- Closes the service opening in a sweeper's left flank, over the roller's belt drive.
- Datum: floor under the drive axle; x left, y rearward, z up, in mm.
- Flank surface to match: x 307 at the floor, leaning in 2.6 degrees. Shell wall 5 thick.
- Opening corners (y, z): (−353, 20), (−136, 20), (−153, 324), (−278, 308). It is open below: the shell ends at z 36, and slopes up from there at y −215 to z 120 at y −295. Below z 124 a frame plate and the side brush need the area ahead of a line from (−276, 124) to (−218, 34).
- Frame tabs with M4 threads, face x 284, at (−306, 140) and (−157, 50).
- Behind it a belt guard reaches x 276.5, its screw heads x 279.3, and moves with the roller.
- Kicks and pallet corners; a fitter removes it with one key.
- One per sweeper, so 1,000 a year.

Two screws are given, and both sit low, so the top needs another hold. A tongue, 30 mm wide and 2.5 mm thick, reaches behind the shell's sloping upper edge, by 8 mm at its front end and 4 mm at its rear. The door goes in slightly low, slides up behind the shell, and the two screws lock it there.

The tongue keeps the top from coming out, and two bevelled lips keep it from going in. Without them a kick there has a lever of about 200 mm on two 13 mm feet, and after about 8 mm the rim strikes the raised belt guard. The lips are 2.5 mm thick and lie about 6 mm over the outside of the shell, where they slide up with the door: one on the top edge from y −260 to −210, one on the rear edge from z 270 to 300. Under them the rim's outside tapers the other way, so that the mould still opens; that thins the rim there to about 2 mm at its inner edge. Where the lips stand on the face, the plastic is up to 5 mm thick, and may show sink marks. How hard a kick the 2.5 mm face, the lips and the shell's edge take is still to be tried.

It is moulded in ABS with a 2.5 mm wall and a rim 9 mm deep, which stiffens a flat face about 185 × 287 mm. The rim's inner edge stays at x 283 or more, clear of the moving belt guard. The outline follows the opening with a small gap, and its lower front corner is cut on the slant to leave the brush its room.

The frame tabs lie 17 to 21 mm behind the door's outer face. Tubes, 13 mm across at the foot, bridge that depth and stand on the tabs. The screw heads sit at the bottom of the tubes, out of reach of pallets, and tightening doesn't dish the face.

The part in CadQuery (millimetres):

```python
"""Left door."""

import math
import cadquery as cq

HAUNCH_X = 307
HAUNCH_LEAN = 2.6
DOOR_EDGE = [(-324, 124, 3), (-276, 124, 6), (-218, 34, 6), (-139, 34, 3)]
DOOR_CROWN = [(-155, 321.5, 10), (-276.5, 306, 50)]
DOOR_SCREWS = [(-306, 140), (-157, 50)]
DOOR_SEAT_X, DOOR_RIM = 284, 9
DOOR_TONGUE = (-205, -175, 326)  # from, to, top
# Lips over the outside of the shell, on the door's top and rear edges
DOOR_LIPS = [[(-260, 299, 4), (-210, 309, 4), (-210, 323, 4), (-243, 319), (-260, 314, 4)], [(-158, 270, 4), (-144, 270, 4), (-145.5, 300, 4), (-159.5, 300, 4)]]
X, Y, Z = cq.Vector(1, 0, 0), cq.Vector(0, 1, 0), cq.Vector(0, 0, 1)


def sin(a):
    return math.sin(math.radians(a))


def cos(a):
    return math.cos(math.radians(a))


def tan(a):
    return math.tan(math.radians(a))


def on_line(a, b, u):
    """The second coordinate of the line through a and b, where the first is u."""
    return a[1] + (b[1] - a[1]) * (u - a[0]) / (b[0] - a[0])


def outline(corners, inset=0):
    """A face from corners (u, v) or (u, v, radius), drawn in by inset."""
    points = [cq.Vector(c[0], c[1]) for c in corners]
    sense = math.copysign(1, sum(a.cross(b).z for a, b in zip(points, points[1:] + points[:1])))
    stops = []
    for k, corner in enumerate(corners):
        come = (points[k] - points[k - 1]).normalized()
        go = (points[(k + 1) % len(points)] - points[k]).normalized()
        turn = math.atan2(come.cross(go).z, come.dot(go))
        point = points[k] + Z.cross(come + go) * (sense * inset / (1 + come.dot(go)))
        r = corner[2] - inset * math.copysign(1, turn * sense) if len(corner) > 2 and corner[2] else 0
        if r < 0.01 or abs(turn) < 1e-6:
            stops.append([point])
        else:
            reach = r * math.tan(abs(turn) / 2)
            stops.append([point - come * reach, point + (go - come).normalized() * (math.hypot(r, reach) - r), point + go * reach])
    path = cq.Workplane("XY").moveTo(stops[0][0].x, stops[0][0].y)
    for stop, following in zip(stops, stops[1:] + stops[:1]):
        if len(stop) == 3:
            path = path.threePointArc(stop[1], stop[2])
        if (following[0] - stop[-1]).Length > 1e-6:
            path = path.lineTo(following[0].x, following[0].y)
    return cq.Face.makeFromWires(path.wire().val())


SIDE = cq.Plane.named("YZ")
HAUNCH = cq.Plane(origin=(HAUNCH_X, 0, 0), xDir=(0, 1, 0), normal=(cos(HAUNCH_LEAN), 0, sin(HAUNCH_LEAN)))


def place(plane, corners, level, inset=0):
    """An outline on the plane, moved along its normal to a level."""
    return outline(corners, inset).moved(plane.location * cq.Location(cq.Vector(0, 0, level)))


def pad(plane, corners, start, end):
    """Extrudes an outline between two levels."""
    face = place(plane, corners, start)
    return cq.Workplane(obj=cq.Solid.extrudeLinear(face, plane.zDir * (end - start)))


def taper(plane, *sections):
    """A ruled loft through sections (level, corners, inset)."""
    wires = [place(plane, corners, level, inset).outerWire() for level, corners, inset in sections]
    return cq.Workplane(obj=cq.Solid.makeLoft(wires, True))


def door_body(wall=0):
    """A door, drawn as on the left flank."""
    body = taper(SIDE, (275, DOOR_EDGE + DOOR_CROWN, wall - 0.3), (315, DOOR_EDGE + DOOR_CROWN, wall + 0.5))
    outside = cq.Workplane(HAUNCH).workplane(offset=-wall).rect(1000, 1000).extrude(40 + wall)
    return body.cut(outside)


# Under the lips the rim's outside tapers the other way, so that the mould opens
relief = pad(HAUNCH, DOOR_LIPS[0], -DOOR_RIM - 1, 1).union(pad(HAUNCH, DOOR_LIPS[1], -DOOR_RIM - 1, 1))
relief = relief.cut(taper(SIDE, (275, DOOR_EDGE + DOOR_CROWN, 0.6), (315, DOOR_EDGE + DOOR_CROWN, -0.2)))

inside = cq.Workplane(HAUNCH).workplane(offset=-60).rect(1000, 1000).extrude(60 - DOOR_RIM)
part = door_body().cut(door_body(2.5)).cut(inside).cut(relief)

# Bevelled lips bear on the shell, and keep a kick from the belt guard
for lip in DOOR_LIPS:
    part = part.union(taper(HAUNCH, (0, lip, 0), (1, lip, 0.1), (2.5, lip, 3)))

# A tongue hooks behind the shell
start, end, top = DOOR_TONGUE
tongue = (
    cq.Workplane(HAUNCH)
    .workplane(offset=-DOOR_RIM)
    .polyline([*((u, on_line(DOOR_CROWN[1], DOOR_CROWN[0], u) - 1) for u in (start, end)), (end, top), (start, top)])
    .close()
    .extrude(2.5)
)
part = part.union(tongue)

for y, z in DOOR_SCREWS:
    seat = cq.Vector(DOOR_SEAT_X + 3, y, z)
    height = HAUNCH_X - z * tan(HAUNCH_LEAN) - DOOR_SEAT_X - 3
    post = cq.Solid.makeCone(13 / 2, 14 / 2, height + 2, seat - X * 3, X)
    recess = cq.Solid.makeCone(8.4 / 2, 9.2 / 2, height + 1, seat, X)
    hole = cq.Solid.makeCylinder(4.5 / 2, 5, seat - X * 4, X)
    part = part.union(cq.Workplane(obj=post)).cut(cq.Workplane(obj=recess)).cut(cq.Workplane(obj=hole))

result = part
```
